Design the piston of a double-acting air cylinder with a finished bore of 16 mm. Measure from its front face, against which a 15 mm stainless washer is clamped.

It carries a ring magnet for the position switches, 15.5 x 10 x 2.5 mm, directly behind the washer. The magnet is brittle and must not be clamped. A four-lobed seal, 12.42 x 1.78 mm, seals both ways and wants about 10% squeeze. The rod's stud, 4.98 mm, passes through the middle and its end is flared over at the back, flush with the piston; a 5 x 1 mm O-ring has to stop leakage along it. The rear face lands on a soft ring, 13 mm outside and 8.2 mm inside.

Working pressure is 10 bar, stop blows reach 1 kN, and there's 10 mm of length at most. Yearly need: 10,000.

The seal only works evenly if its groove is concentric with the stud's bore, so lands, groove, hub and bore are turned in one chucking from 6061-T6 bar, then anodised.

The hub is 9.8 mm in diameter and 2.7 mm long, 0.2 mm longer than the magnet. The washer therefore seats on the hub and the magnet stays loose. Behind it, two 1.5 mm lands flank a groove 2.1 mm wide with a 12.8 mm floor. That leaves 1.6 mm for the 1.78 mm seal, a squeeze of 10%. The lands are 15.85 mm, which clears the bore by about 0.08 mm a side.

A gland of 6.6 mm, 1.3 mm deep, in the hub's face holds the small O-ring against the stud with 19% squeeze, and the washer closes it. At the back, a 0.8 mm countersink takes the flare without adding length. The whole piston is 7.8 mm long.

The part in build123d (millimetres):

```python
"""Piston. The hub's face, with the O-ring's gland, on z = 0; the countersink for the rod's flare at the top."""

from math import radians, tan
from build123d import *

BORE = 16
EDGE_BREAK, FINE_BREAK = 0.3, 0.2
SEAL_LEAD_ANGLE = 30
PISTON_D = BORE - 0.15
PISTON_BORE = 5  # H7
MAGNET_BORE = 10
MAGNET_T = 2.5
HUB_D, HUB_L = MAGNET_BORE - 0.2, MAGNET_T + 0.2  # the washer seats on the hub and never on the brittle magnet
PISTON_LAND, PISTON_GROOVE_W, PISTON_GROOVE_D = 1.5, 2.1, 12.8  # squeezes the X-ring by 10%
PISTON_L = HUB_L + 2 * PISTON_LAND + PISTON_GROOVE_W
STUD_GLAND_D = 6.6
STUD_GLAND_W = 1.3
FLARE_H = 0.8


def taper(length, angle=SEAL_LEAD_ANGLE):
    """Radial size of a lead-in of that length."""
    return length * tan(radians(angle))


r, hub, bore, gland, edge = PISTON_D / 2, HUB_D / 2, PISTON_BORE / 2, STUD_GLAND_D / 2, FINE_BREAK
groove = HUB_L + PISTON_LAND
with BuildPart() as piston:
    with BuildSketch(Plane.XZ):
        Polygon((gland + taper(EDGE_BREAK), 0), (hub - EDGE_BREAK, 0), (hub, EDGE_BREAK), (hub, HUB_L),
                (r - edge, HUB_L), (r, HUB_L + edge), (r, groove),
                (PISTON_GROOVE_D / 2, groove), (PISTON_GROOVE_D / 2, groove + PISTON_GROOVE_W),
                (r, groove + PISTON_GROOVE_W), (r, PISTON_L - edge), (r - edge, PISTON_L),
                (bore + FLARE_H, PISTON_L), (bore, PISTON_L - FLARE_H), (bore, STUD_GLAND_W + edge), (bore + edge, STUD_GLAND_W),
                (gland, STUD_GLAND_W), (gland, EDGE_BREAK), align=None)
    revolve(axis=Axis.Z)

result = piston.part
```
